The shaft end of a vacuum bottle is closed by a plate that also carries the tuning drive. Heights are from the face that rests on the bottle's neck.

- Neck: 50.8 mm outside, bored 49 mm for 5.5 mm down.
- Bellows: its 38 mm outside cuff, 2 mm long, enters from below and ends at 6 mm. Sealed there.
- Guide: a 24.74 mm tube passes through, its 29 mm flange resting at 16.5 mm.
- Drive housing: 50.8 mm foot resting at 4.5 mm, internal thread M45 × 1.5, 13 mm deep. It may pull upward with 450 N.
- The bellows' inside must breathe: 14 cm³ in each sweep.
- 65 A RMS at 13.56 MHz from bellows to neck, plus heat from the guide.
- Joined at 800 °C.

The plate is a conductor, a heat path and a vacuum wall, so it is turned from oxygen-free copper.

Its 50.8 mm flange, 4.5 mm thick, continues the neck's outside. A 48.94 mm pilot enters the neck by 5 mm and centres it, stopping 0.5 mm short of the bore's end so that the flange seats first.

The bellows can't be seen as it goes in. A 45° funnel narrows from 45 to 38.06 mm and leads the cuff into its 2 mm socket. Above it, a 35 mm recess joins two 2 mm vents on a 32 mm circle, which open just outside the guide's flange.

The upper step carries the M45 × 1.5 thread, with a relief of 42.8 mm diameter, 2.5 mm wide, so the housing can screw right down. That leaves 2.4 mm of wall round the socket. Over the recess 9.5 mm of solid copper holds the guide in a 24.8 mm bore and draws off its heat.

The part in CadQuery (millimetres):

```python
"""End plate."""

import cadquery as cq

END_Z = 112.5
HOUSING_Z = 117
EDGE = 0.3  # chamfer on turned edges
BRAZE_GAP = 0.06  # on the diameter, off the inner piece
BASE_T = 3.5
NECK_D = 50.8  # band for a 2 in clamp flange
SEAT_D = 49
SEAT_L = 5.5
CANS = 8
CAN_T = 0.4
OVERLAP = 15.5
END_GAP = 1.8
NEST_H = CANS * CAN_T
FIXED_RIM = BASE_T + NEST_H + END_GAP + OVERLAP
PLATE_Z = FIXED_RIM + END_GAP + NEST_H
PLATE_T = 3
BELLOWS_D = 38
BELLOWS_BORE = 25.4
BELLOWS_L = 86.5
CUFF_L = 2
BELLOWS_Z = PLATE_Z + PLATE_T
END_FLANGE_T = HOUSING_Z - END_Z
END_T, PILOT_L, PILOT_BORE = 16.5, SEAT_L - 0.5, 45
SOCKET_D, SOCKET_TOP = BELLOWS_D + BRAZE_GAP, BELLOWS_Z + BELLOWS_L - END_Z
FUNNEL_H = (PILOT_BORE - SOCKET_D) / 2  # leads the cuff into its socket
STEP_D, STEP_PITCH, STEP_RELIEF = 45, 1.5, (42.8, 2.5)  # M45 x 1.5 for the housing
VENT_D, VENT_CIRCLE, RECESS_D, RECESS_TOP = 2, 32, 35, SOCKET_TOP + 1  # the inside of the bellows breathes
GUIDE_D = BELLOWS_BORE - 0.6  # close under the folds: it keeps them from squirming and takes their heat


def rims(part, *places):
    """The round edges at these (diameter, height) places."""
    return part.edges("%CIRCLE").filter(
        lambda e: any(abs(2 * e.radius() - d) < 1e-3 and abs(e.Center().z - z) < 1e-3 for d, z in places)
    )


def lead_in(pitch):
    """The chamfer that starts a thread."""
    return round(0.7 * pitch, 1)


pilot = SEAT_D - BRAZE_GAP
relief_d, relief_l = STEP_RELIEF

plate = (
    cq.Workplane("XY")
    .circle(NECK_D / 2).extrude(END_FLANGE_T)
    .faces(">Z").workplane().circle(relief_d / 2).extrude(relief_l)
    .faces(">Z").workplane().circle(STEP_D / 2).extrude(END_T - END_FLANGE_T - relief_l)
    .faces("<Z").workplane().circle(pilot / 2).extrude(PILOT_L)
)

bore = (
    cq.Workplane("XZ")
    .polyline([
        (0, -PILOT_L),
        (PILOT_BORE / 2, -PILOT_L),
        (PILOT_BORE / 2, SOCKET_TOP - CUFF_L - FUNNEL_H),
        (SOCKET_D / 2, SOCKET_TOP - CUFF_L),
        (SOCKET_D / 2, SOCKET_TOP),
        (RECESS_D / 2, SOCKET_TOP),
        (RECESS_D / 2, RECESS_TOP),
        (GUIDE_D / 2, RECESS_TOP),
        (GUIDE_D / 2, END_T),
        (0, END_T),
    ])
    .close()
    .revolve(360, (0, 0), (0, 1))
)
plate = plate.cut(bore)

plate = rims(plate, (pilot, -PILOT_L), (NECK_D, END_FLANGE_T), (GUIDE_D, END_T)).chamfer(EDGE)
plate = rims(plate, (STEP_D, END_T)).chamfer(lead_in(STEP_PITCH))

vents = cq.Workplane("XY").polarArray(VENT_CIRCLE / 2, 0, 360, 2).circle(VENT_D / 2).extrude(END_T)

result = plate.cut(vents)
```
